Please design the hand lever that works a motocross clutch cable. Take the pivot axis and the lever's middle plane as datum; the blade points along −x.

It turns in a fork 8.2 mm wide, whose ears are rounded to a 9 mm radius about the pivot, on a bronze bush 9 × 12 × 6 pressed into it. The handlebar's axis runs 30 mm behind the pivot, at 21° to x, with a 30 mm grip. The cable's axis passes 27.5 mm ahead of the pivot at 6° to x: 8 mm barrel nipple, 2 mm wire, 300 N. The wire must go in without dismantling.

Fingers pull 100 mm out, with 100 N at most. We want 14 mm of cable stroke, even with the blade's end set 10 mm toward the grip. An M6 screw tip at x 7.7, y 10 is the rest stop. Off the handlebar, the fork's floor, 12.5 mm from the pivot, should stop it at 40°. Race rules want a 16 mm ball end. It must bend in a fall, not snap. 20,000 a year.

A lever that must bend rather than snap shouldn't be cast. I forge it in 6061, treat it to T6 and polish it; the die parts in the lever's middle plane, with 3° of draft.

The nipple sits 29 mm from the pivot. That asks 300 × 29 / 100 = 87 N of the fingers and gives 17.5 mm of stroke in the 36° to the grip, or 15.4 mm with the blade set 10 mm in. The blade is tallest, 13.6 mm, under the fingers, and carries about 40 MPa.

The eye is milled to 8 mm, for 0.2 mm of play in the fork, and keeps about 2 mm of wall round the bush. A rounded tail reaches 13.5 mm from the pivot and meets the fork's floor at 40°. The nipple's bore is 8.2 mm. A slot from below lets the wire in, and a 2.5 mm slit at mid-height lets it swing.

The model, in FreeCAD:

```python
"""Clutch lever."""

from math import acos, cos, degrees, radians, sin, tan
import FreeCAD as App
import Part
from FreeCAD import Vector

FORGE_DRAFT = 3
BAR_ANGLE = 21
EAR_R = 9
FORK_W = 8.2
FORK_U = 12.5
SLIT_W = 2.5
END_PLAY = 0.2
BUSH_SEAT = 12
EYE_R, EYE_T, SHOULDER_R, HEAD_Z = 8, FORK_W - END_PLAY, EAR_R + 0.7, 5.5
BALL_AT, BALL_R, BLADE_EDGE_R = (-130, 29.5), 8, 1.8
BLADE_Z = [(-25, HEAD_Z), (-45, 5.4), (-68, 6.2), (-92, 6.8), (-116, 5.6), (-140, 2.8)]  # x, half height
NIPPLE_AT, NIPPLE_D = (0, 29), 8.2  # for an 8 mm barrel nipple, which swings to both sides of the cable's axis
SAW_ANGLE = -33  # slant of the wire slit's floor
CLUTCH_SWING = 40
TAIL_AT = 11
TAIL_R = 2.5


def polar(r, angle, run=0):
    """The point at that radius and angle, moved by run along the tangent."""
    a = radians(angle)
    return r * cos(a) - run * sin(a), r * sin(a) + run * cos(a)


def tangents(r, start, end):
    """The corner whose rounding is an arc about the origin, from one angle to the other."""
    return *polar(r, start, r * tan(radians(end - start) / 2)), r


def outline(*corners, inset=0, z=0):
    """A closed outline from its corners, counterclockwise: (x, y) or (x, y, radius)."""
    points = [Vector(c[0], c[1], z) for c in corners]
    bends = []
    for i, corner in enumerate(corners):
        p = points[i]
        r = corner[2] if len(corner) > 2 else 0
        back = (points[i - 1] - p).normalize()
        ahead = (points[(i + 1) % len(points)] - p).normalize()
        half = back.getAngle(ahead) / 2
        inward = (back + ahead).normalize()
        # An inset tightens the outer corners and widens the inner ones
        shift = inset if ahead.cross(back).z > 0 else -inset
        p = p + inward * (shift / sin(half))
        if r:
            r -= shift
        start = p + back * (r / tan(half))
        middle = p + inward * (r / sin(half) - r)
        end = p + ahead * (r / tan(half))
        bends.append((r, start, middle, end))
    edges = []
    for i, (r, start, middle, end) in enumerate(bends):
        if r:
            edges.append(Part.Arc(start, middle, end).toShape())
        edges.append(Part.LineSegment(end, bends[(i + 1) % len(bends)][1]).toShape())
    return Part.Wire(edges)


def slab(plan, height, angle, edge, within):
    """The drafted plan, cut down to what lies within another body, with its upper edges rounded."""
    top = outline(*plan, inset=height * tan(radians(angle)), z=height)
    body = Part.makeLoft([outline(*plan), top], True, True).common(within)
    upper = [
        e for e in body.Edges
        if min(v.Z for v in e.Vertexes) > 1
        and abs(e.CenterOfMass.x - BLADE_Z[0][0]) > 0.01  # not the line where the blade begins
    ]
    return body.makeFillet(edge, upper)


def cable_pocket(at, d, top, z, slit):
    """The nipple's pocket, the wire's entry slot from below, and the slit at height z in which the wire swings."""
    x, y = at
    pocket = Part.makeCylinder(d / 2, 10 + top, Vector(x, y, -10))
    entry = Part.makeBox(slit, 12, 10 + z + slit / 2, Vector(x - slit / 2, y, -10))
    swing = (
        Part.makeBox(40, 20, slit, Vector(-20, -slit / 2, -slit / 2))
        .rotated(Vector(0, 0, 0), Vector(0, 0, 1), SAW_ANGLE)
        .translated(Vector(x, y, z))
    )
    return pocket.fuse(entry).fuse(swing)


def clutch_forging():
    tail = 360 + BAR_ANGLE - degrees(acos((FORK_U - TAIL_R) / TAIL_AT)) - CLUTCH_SWING
    flank = degrees(acos((EYE_R - TAIL_R) / TAIL_AT))
    plan = [(6.5, 34.5, 4), (-43, 36.6, 22), (-68, 17.3, 16), (-100, 20, 200), (-126, 23, 3), (-131, 31), (-137.5, 31),
            (-137.5, 20.5, 9), (-98, 14.4, 200), (-65.5, 10.3, 16), (-43, 26.5, 14), (*polar(EYE_R, 186, -20.5), 8),
            tangents(EYE_R, 186, tail - flank), (*polar(EYE_R / cos(radians(flank)), tail), TAIL_R), (*polar(EYE_R, tail + flank, -1.2), 15)]
    # The blade is tallest under the fingers
    crest = Part.BSplineCurve()
    crest.interpolate(
        Points=[Vector(x, -50, z) for x, z in BLADE_Z],
        InitialTangent=Vector(-1, 0, 0),
        FinalTangent=Vector(-1, 0, -0.14),
    )
    rest = Part.makePolygon([
        Vector(BLADE_Z[-1][0], -50, BLADE_Z[-1][1]),
        Vector(BLADE_Z[-1][0], -50, -1),
        Vector(15, -50, -1),
        Vector(15, -50, HEAD_Z),
        Vector(BLADE_Z[0][0], -50, HEAD_Z),
    ])
    height = Part.Face(Part.Wire([crest.toShape()] + rest.Edges)).extrude(Vector(0, 100, 0))
    half = slab(plan, BALL_R, FORGE_DRAFT, BLADE_EDGE_R, height)
    return (
        half.fuse(half.mirror(Vector(0, 0, 0), Vector(0, 0, 1)))
        .fuse(Part.makeSphere(BALL_R, Vector(*BALL_AT, 0)))
    )


def eye_relief():
    """The corners of what is milled off each face of the eye."""
    return [(20, 17), (*polar(SHOULDER_R, 160, -14.6), 4.2), tangents(SHOULDER_R, 160, 190), polar(SHOULDER_R, 190, 16), (20, -18)]


# The eye is milled to go between the ears
relief = Part.Face(outline(*eye_relief())).extrude(Vector(0, 0, 3))

result = (
    clutch_forging()
    .cut(relief.translated(Vector(0, 0, EYE_T / 2)))
    .cut(relief.translated(Vector(0, 0, -EYE_T / 2 - 3)))
    .cut(Part.makeCylinder(BUSH_SEAT / 2, 2 * EYE_T, Vector(0, 0, -EYE_T)))
    .cut(cable_pocket(NIPPLE_AT, NIPPLE_D, HEAD_Z, 0, SLIT_W))
    .removeSplitter()
)
Part.show(result)
```
